- A coloured band round the nose of a toy quadcopter. It marks the colour scheme and carries no load but handling and crashes.
- Datum: aircraft centre, nose −y, z from the ground; mm.
- Sits on the frame's deck: 1.0 thick, arched at radius 400 with its crest at z 22.5, y 5. The deck is 30 wide at y −14 and about 26 at y −34, and ends near y −37.5.
- Holes in the deck: 1.7 in diameter at (±12.1, −15) and (±9.3, −34); the underside is reachable before the body is closed.
- Canopy edge to clear: half width 8.2 at y −28.9, growing to 12 at y 4.3.
- Nose block to clear: 9.8 wide, at the front, reaching back to y −33.9.
- Must not come off in use.
- 200,000 a year.

Screws would need bosses that a thin band has no room for, so the trim is held by its own plastic. Four 1.5 mm pegs pass through the deck's holes, and their ends are heat-staked underneath into heads 2.6 mm across and 0.75 mm high. The program draws them staked, and such heads would not pass the 1.7 mm holes: the pegs are moulded straight, 3.5 mm long under the band. Of that, 1 mm lies in the deck, and the other 2.5 mm gives the 4 mm³ of the head and fills the play in the hole. No fastener shows from above, and the band is hard to pick off. The pegs are thicker than the band, so a faint sink can form over each; a fine texture on the top hides it.

It is injection moulded in ABS, which stakes cleanly and takes colour well. The band is 1.3 mm thick with a bevelled outer edge. Its underside follows the deck's 400 mm arch, so it lies flat on it without being forced.

The middle is open, and the inner edge keeps at least 0.1 mm from the canopy in plan. The front is notched 10 mm wide for the nose block. The two arms of the band end at y −6.2.

CAD program (CadQuery, mm):

```python
"""Nose trim, drawn with its pegs already staked; they are moulded straight."""

import math
import cadquery as cq

WALL = 1.0
DRAFT = 0.6
SEAM = 16.5
CREST_Y, DECK_TOP, DECK_RADIUS = 5, 22.5, 400
CANOPY_PLAN = [(0, -29.3, 60), (8.2, -28.9, 2.8), (12, 4.3, 1), (15.2, 8.5, 1.5), (14.4, 30, 1.5), (10.2, 36.7, 1.5), (0, 37.8, 70)]
TRIM_PLAN = [(0, -37.8, 70), (12.6, -36.2, 3.8), (14.7, -13.7, 7.7), (10.4, -2.5, 1), (0, -1, 5)]
TRIM_OPENING = [(0, -32.85, 50), (9.6, -32.1, 3), (11.2, -18, 3), (9.6, -15.3, 0.3), (0, -12, 5)]
TRIM_THICK, TRIM_BEVEL, TRIM_END = 1.3, 0.6, -6.2
TRIM_PEGS, PEG_D, STAKE_D, STAKE_HEIGHT = [(12.1, -15), (-12.1, -15), (9.3, -34), (-9.3, -34)], 1.5, 2.6, 0.75
NOSE_WIDTH = 9.8
NOSE_BACK = -33.9


def whole(half):
    """A right half and its mirror image, anticlockwise."""
    return half + [(-x, y, r) for x, y, r in half[-2:0:-1]]


def outline(corners, inset, height):
    """A closed wire through rounded corners, moved in by inset, at a height that is a number or a function of x and y."""
    def lifted(p):
        return cq.Vector(p.x, p.y, height(p.x, p.y) if callable(height) else height)

    def edge(*points):
        a, b, c = map(lifted, points)
        return cq.Edge.makeThreePointArc(a, b, c) if ((a + c) * 0.5 - b).Length > 1e-4 else cq.Edge.makeLine(a, c)

    arcs = []
    for before, (x, y, radius), after in zip(corners[-1:] + corners, corners, corners[1:] + corners):
        u = cq.Vector(x - before[0], y - before[1]).normalized()
        v = cq.Vector(after[0] - x, after[1] - y).normalized()
        half_turn = math.atan2(u.cross(v).z, u.dot(v)) / 2
        inward, convex = cq.Vector(0, 0, 1).cross(u + v).normalized(), math.copysign(1, half_turn)
        corner = cq.Vector(x, y) + inward * (inset / math.cos(half_turn))
        radius = max(radius - convex * inset, 0.3)
        reach, rise = radius * math.tan(abs(half_turn)), radius / math.cos(half_turn) - radius
        arcs.append((corner - u * reach, corner + inward * (convex * rise), corner + v * reach))
    return cq.Wire.assembleEdges(
        [e for a, b in zip(arcs, arcs[1:] + arcs) for e in (edge(*a), edge(a[2], (a[2] + b[0]) * 0.5, b[0]))]
    )


def skin(*rows):
    """A solid ruled through rows of (corners, inset, height)."""
    return cq.Workplane(obj=cq.Solid.makeLoft([outline(*row) for row in rows], True))


def prism(corners, inset, bottom, height):
    """A straight-sided solid on a flat outline."""
    wire = outline(corners, inset, bottom)
    return cq.Workplane(obj=cq.Solid.extrudeLinear(wire, [], cq.Vector(0, 0, height)))


def deck_z(x, y):
    return DECK_TOP - (y - CREST_Y) ** 2 / (2 * DECK_RADIUS)


def under_deck(rise=0):
    """All that lies under the frame's arched deck."""
    return (
        cq.Workplane("YZ", origin=(-50, CREST_Y, DECK_TOP - DECK_RADIUS))
        .circle(DECK_RADIUS + rise)
        .extrude(100)
        .intersect(cq.Workplane("XY").box(100, 140, 80))
    )


def nose_notch(end):
    """Room for the nose block, from the seam up to end."""
    return (
        cq.Workplane("XY", origin=(0, NOSE_BACK + 0.15 - 3, SEAM))
        .rect(NOSE_WIDTH + 0.3, 6)
        .extrude(end - SEAM, taper=DRAFT)
    )


def trim_band():
    plan = whole(TRIM_PLAN)
    band = (
        skin((plan, -0.05, 19), (plan, 0.03, lambda x, y: deck_z(x, y) + TRIM_THICK - TRIM_BEVEL),
             (plan, 1.2, lambda x, y: deck_z(x, y) + TRIM_THICK + 0.1), (plan, 1.25, 25))
        .intersect(under_deck(TRIM_THICK))
        .cut(under_deck())
    )
    # Open in the middle, clear of the canopy, and notched for the nose block
    return (
        band
        .cut(prism(whole(TRIM_OPENING), 0, 19, 6))
        .cut(prism(whole(CANOPY_PLAN), -0.15, 19, 6))
        .cut(cq.Workplane("XY", origin=(0, TRIM_END, 19)).box(40, 10, 6, centered=(True, False, False)))
        .cut(nose_notch(DECK_TOP + 1))
    )


heads = (
    cq.Workplane("XY", origin=(0, 0, SEAM))
    .pushPoints(TRIM_PEGS)
    .circle(STAKE_D / 2)
    .extrude(DECK_TOP - SEAM)
    .intersect(under_deck(-WALL))
    .cut(under_deck(-WALL - STAKE_HEIGHT))
)

trim = trim_band()
# Pegs through the deck, heat-staked under it
for x, y in TRIM_PEGS:
    peg = cq.Workplane("XY", origin=(x, y, deck_z(x, y) - WALL - 0.4)).circle(PEG_D / 2).extrude(WALL + 0.8)
    trim = trim.union(peg)

result = trim.union(heads)
```
